Thumbs drive a toy robot through keys that sit in pairs on two round dials. Design one key. Origin is at the dial's centre, 11.6 mm below the underside of its 1.4 mm panel. The panel's opening is a half-moon of 14.45 mm radius, cut straight 2.95 mm from the centre, with corners rounded to 1.65 mm. A rubber dome waits 5.6 mm below the underside, 8.4 mm from the centre, and gives way over 1 mm at about 1.5 N. A fixed post, 5 mm wide, stands at the dial's centre. The key must stay proud of the panel when pressed, must not fall out, and should show its direction to the touch. Four are used in each handset, 400,000 a year.

At 400,000 a year a one-piece injection moulding with no later work is the aim. ABS in a light colour needs no paint.

The key is a half-moon of 14.2 mm radius, 0.25 mm smaller than the opening all round. It stands 2.2 mm above the panel, so 1.2 mm remains when it is down. A bevel of 0.9 mm softens the top edge.

A flange 1.2 mm wide keeps it in. The flange follows only the arc: along the straight side it would run into the post at the dial's centre.

The inside is hollowed to a 1.4 mm top. One stem, 3.2 mm wide at its tip, reaches down to the dome. At 8.4 mm from the centre it lies within 1 mm of the middle of the key's area, so an ordinary press hardly tilts the key. A triangular arrow, 0.3 mm deep, sits above the stem and tells the thumb the direction.

The model, in FreeCAD:

```python
"""Dial key. Z points out of the panel, whose underside lies at Z = 11.6; X and Y are 0 at the dial's centre."""

import math

import FreeCAD as App
import Part
from FreeCAD import Vector

WALL = 1.4
DRAFT = 0.8
DIAL_TOP = 13
KEY_R = 14.2
KEY_GAP = 3.2
KEY_TOP = 15.2
DOME_TOP = 6
KEY_REACH = 8.4


def tan(degrees):
    return math.tan(math.radians(degrees))


def polar(radius, degrees, centre=(0, 0)):
    return (centre[0] + radius * math.cos(math.radians(degrees)), centre[1] + radius * math.sin(math.radians(degrees)))


def peg(at, d, z0, z1, draft=DRAFT):
    """A round of diameter d at z0, which narrows toward z1 by the draft."""
    return Part.makeCone(d / 2, d / 2 - (z1 - z0) * tan(draft), z1 - z0, Vector(*at, z0))


def moon_outline(grow, z, inset=0.0):
    """The key's outline with rounded corners at height z, drawn in all round by the inset."""
    radius = KEY_R + grow - inset
    flat = KEY_GAP - grow + inset
    r = max(1.4 + grow, 0.6) - inset
    cy = flat + r
    cx = math.sqrt((radius - r) ** 2 - cy ** 2)
    end = math.degrees(math.atan2(cy, cx))
    middle = (end - 90) / 2

    right = [Vector(*polar(r, a, (cx, cy)), z) for a in (-90, middle, end)]
    left = [Vector(-p.x, p.y, z) for p in reversed(right)]
    return Part.Wire([
        Part.LineSegment(left[2], right[0]).toShape(),
        Part.Arc(*right).toShape(),
        Part.Arc(right[2], Vector(0, radius, z), left[0]).toShape(),
        Part.Arc(*left).toShape(),
    ])


def half_moon(grow, z0, z1, draft=0.0):
    """The outline of a dial's key, on the +Y side of the dial's centre."""
    outline = moon_outline(grow, z0)
    if draft:
        return Part.makeLoft([outline, moon_outline(grow, z1, (z1 - z0) * tan(draft))], True, True)
    return Part.Face(outline).extrude(Vector(0, 0, z1 - z0))


def triangle(radius, z):
    return Part.makePolygon([Vector(*polar(radius, a, (0, KEY_REACH)), z) for a in (90, 210, 330, 90)])


under = DIAL_TOP - WALL

key = half_moon(0, under, KEY_TOP, 1)
key = key.makeChamfer(0.9, [e for e in key.Edges if e.CenterOfMass.z > KEY_TOP - 0.01])

flange = half_moon(1.2, under - 1.1, under)
flange = flange.common(Part.makeBox(40, 20, 4, Vector(-20, KEY_GAP, under - 3)))
key = key.fuse(flange).removeSplitter()

key = key.cut(half_moon(-1.4, under - 1.2, KEY_TOP - WALL, 1))
key = key.fuse(peg((0, KEY_REACH), 3.2, DOME_TOP, KEY_TOP - WALL, -DRAFT)).removeSplitter()

# arrow under the thumb; its sides flare by 10 degrees, which moves the corners twice as far as the sides
arrow = Part.makeLoft([triangle(2.2, KEY_TOP - 0.3), triangle(2.2 + 2 * 1.3 * tan(10), KEY_TOP + 1)], True, True)
key = key.cut(arrow)

result = key
Part.show(result)
```
